- Outer part of the left-hand extension of a lifter's telescopic beam; a crossarm with two suction cups hangs on it.
- Datum: the seam where it meets the fixed beam; lengths run outward to the left.
- The fixed beam is 80 mm square. It has crossarms of its own, and one pattern of strap, 82 mm inside and 50 mm wide, must fit and slide on either part, with 2 mm of play at the back.
- A 65 mm square slide tube reaches 250 mm into this part. The slide's underside lies 6 mm above the beam's underside. The two are joined for good.
- The strap needs at least 300 mm of travel and must neither cross the seam nor run off the end. Stops belong at the back, out of the operator's way.
- Load: 1.96 kN, up to 422 mm from the seam.
- Indoor use, painted surroundings. 200 a year.

For the same strap to fit, the outside has to match the fixed beam, so this is 80 mm square tube in S355. A 4 mm wall is enough: beyond the slide's end the moment is 1.96 kN x 172 mm = 337 N m, about 12 MPa. It leaves 2 mm under the slide for a packing plate.

The tube is sawn to 420 mm. Three 25 mm holes in the floor, at 45, 125 and 205 mm, take plug welds that join it to the packed slide from below, where the strap has no bearing face.

Two M6 threads in the back wall, at 18 and 410 mm, hold cap screws whose 10 mm heads stop the strap. Between the heads, 382 mm, the 50 mm strap can travel 332 mm.

With the plug holes in the floor and the threads at the back, a right-hand piece turned round would have its screws at the front. This one is therefore drilled as its own hand.

The model, in CadQuery:

```python
"""Left end section."""

import cadquery as cq

BEAM, BEAM_WALL, BEAM_R = 80, 4, 6
END_L = 420
END_SCREW = 6
END_SCREW_XS = (18, 410)
PLUG_D, PLUG_XS = 25, (45, 125, 205)  # plug welds through the end section's floor


def rounded_bar(w, h, r, length):
    return cq.Workplane("YZ").rect(w, h).extrude(-length).edges("|X").fillet(r)


def make_end_section():
    bore = BEAM - 2 * BEAM_WALL
    end = rounded_bar(BEAM, BEAM, BEAM_R, END_L).cut(
        rounded_bar(bore, bore, BEAM_R - BEAM_WALL, END_L)
    )
    plugs = (
        cq.Workplane("XY", origin=(0, 0, -BEAM / 2))
        .pushPoints([(-x, 0) for x in PLUG_XS])
        .circle(PLUG_D / 2)
        .extrude(BEAM_WALL)
    )
    screws = (
        cq.Workplane("XZ", origin=(0, BEAM / 2, 0))
        .pushPoints([(-x, 0) for x in END_SCREW_XS])
        .circle(END_SCREW / 2)
        .extrude(BEAM_WALL)
    )
    return end.cut(plugs).cut(screws)


result = make_end_section()
```
